A toy robot wears an aerial on its right headphone, and a child will pull it, bend it and fall on it. Take the aerial's axis as z, with z = 0 where it leaves the headphone. The headphone has a slot 10.2 mm wide, round at its end about the axis and open toward the head, whose flat lies about 8 mm from the axis and shuts the slot after assembly. Inside, a wall spans z = −5.8 to −7.3 mm and a second wall starts at −11.7 mm; the space between them is at least 17 mm wide as far out as the axis. Beyond it the headphone's domed shell closes in: 7 mm farther from the head, at z = −7.5 mm, it leaves 3.0 mm from the axis toward the robot's back. The aerial must resist 90 N along z, present no hard point, and stand no more than 47 mm out. It is an ornament, without wires. 100,000 are needed a year.

It has to bend under a falling child and still hold 90 N, so I mould it in TPE as a soft club, 12 mm thick at the root, 15 mm near its round top and 42 mm long.

A foot slides sideways into the slot. Its neck is 10 mm wide and its flange 16 mm wide and 4 mm thick, and both run out 7.9 mm toward the head's flat, so the head keeps them in. The flange overlaps the wall by 2.9 mm on each side of the slot and bears on it at about 0.9 MPa. If it were sharp all round, the upper edge of its round end would run about 0.3 mm into the headphone's domed shell, on the side toward the robot's back. That quarter of the edge therefore has a 0.8 mm chamfer, which clears the shell; the pressure stays at about 0.9 MPa.

The weakest section is the short round neck at the surface: 10 mm outside and 5.6 mm inside, or 54 mm². It sees 90 / 54 = 1.7 MPa.

A core pin from the root hollows the club to within 5 mm of its top, which avoids a solid 15 mm section that would cool slowly and sink. The mould parts lengthwise.

The model, in build123d:

```python
"""Aerial. A soft club on z. Its flange is trapped in the ear, and bears a child's pull of 90 N at under 1 MPa."""

import math
from build123d import *

DRAFT, BORE_DRAFT = 0.8, 0.6
PLAY = 0.1  # a side, between mouldings that are fixed to each other
TEMPLE = 50.5  # flat under each ear
AERIAL_AT = (10.6, 58.5, 222.6)
AERIAL_LONG = 42
AERIAL_ROOT, AERIAL_TOP, AERIAL_NECK = 12, 15, 10
AERIAL_GRIP, AERIAL_FLANGE, AERIAL_FLANGE_T = 7.5, 16, 4  # inside the ear
AERIAL_CHAMFER = 0.8  # on the flange, where a sharp edge would run into the ear's dome
Z = Vector(0, 0, 1)


def tan(degrees):
    return math.tan(math.radians(degrees))


def post(at, way, d, length, draft=DRAFT):
    """A round post or core pin, d across where it starts, that widens along its way by the draft."""
    plane = Plane(origin=at, z_dir=way)
    return Solid.make_cone(d / 2, d / 2 + length * tan(draft), length, plane) if draft else Solid.make_cylinder(d / 2, length, plane)


AERIAL_OFF = AERIAL_AT[1] - TEMPLE - PLAY  # from the ear's open side to the aerial's axis


def aerial_root(wide, z0, z1, reach=AERIAL_OFF):
    """In the aerial's frame, between two heights: round on the outer side, and drawn out toward the head."""
    with BuildPart() as root:
        with BuildSketch(Plane.XY.offset(z0)):
            Circle(wide / 2)
            Trapezoid(wide + 2 * reach * tan(BORE_DRAFT), reach, 90 - BORE_DRAFT, align=(Align.CENTER, Align.MAX))
        extrude(amount=z1 - z0)
    return root.part


def aerial_core():
    return post((0, 0, AERIAL_LONG - 5), -Z, 4.8, AERIAL_LONG + 21, BORE_DRAFT)


def flange_chamfer():
    """What is cut from the flange's upper edge, on the quarter away from the head (y) and toward the robot's back (x)."""
    start, high = -AERIAL_GRIP - AERIAL_CHAMFER - 1, AERIAL_CHAMFER + 2
    return Solid.make_box(AERIAL_FLANGE, AERIAL_FLANGE, high, Plane(origin=(0, 0, start))) - post((0, 0, start), Z, AERIAL_FLANGE + 2, high, -45)


root, top, neck = AERIAL_ROOT / 2, AERIAL_TOP / 2, AERIAL_NECK / 2
with BuildPart() as aerial:
    with BuildSketch(Plane.XZ):
        with BuildLine():
            Polyline((0, AERIAL_LONG), (0, -1), (neck, -1), (neck, 0), (root, 1), (top, AERIAL_LONG - top))
            RadiusArc((top, AERIAL_LONG - top), (0, AERIAL_LONG), -top)
        make_face()
    revolve(axis=Axis.Z)
    add([aerial_root(AERIAL_NECK, -AERIAL_GRIP, -1), aerial_root(AERIAL_FLANGE, -AERIAL_GRIP - AERIAL_FLANGE_T, -AERIAL_GRIP)])
    add([aerial_core(), flange_chamfer()], mode=Mode.SUBTRACT)

result = aerial.part
```
